- Hinge for the small push links that move a robot's eyes and eyelids. Every link has one at each end.
- The link is 1.5 mm aluminium sheet with a 2.1 mm hole, and must turn freely.
- It lies against an arm with a 2.05 mm hole. The thinnest arm is 1.8 mm, and nothing may stick out behind it.
- The pin stays fixed in the arm and keeps the link from slipping off.
- Beyond the link, 3 mm are free.
- Load: 50 N along the link at the drive's peak (0.3 N m on an 11 mm arm that comes within 33° of the link's line), reversing at every blink.
- No oiling after assembly.
- Six per robot, 180 a year.

This is a headed stub, turned from brass bar and parted off in one go. Brass cuts cleanly at this size and runs dry against aluminium.

The shank is 2 mm across: 0.1 mm loose in the link, and 0.05 mm loose in the arm, where that gap holds the glue. It enters the arm by 1.8 mm, flush with the thinnest one, and its end is chamfered to find the hole.

From the arm's face to the head there are 1.9 mm. The 1.5 mm link keeps 0.4 mm of side play, so it won't bind if the two arms are slightly out of line. The head, 3.6 mm across and 0.8 mm thick, overlaps the link's hole by 0.75 mm all round.

When the link lies against the head, it pulls 1.15 mm from the arm. That bends the pin with 50 × 1.15 = 58 N mm, or 73 MPa, which brass carries easily.

CAD program (OpenSCAD, mm):

```openscad
// Link pin.

$fn = 96;

LINK_SHEET = 1.5;

head = LINK_SHEET + 0.4;

rotate_extrude()
    polygon([
        [0, -1.8], [0.7, -1.8], [1, -1.5], [1, head],
        [1.8, head], [1.8, head + 0.8], [0, head + 0.8]
    ]);
```
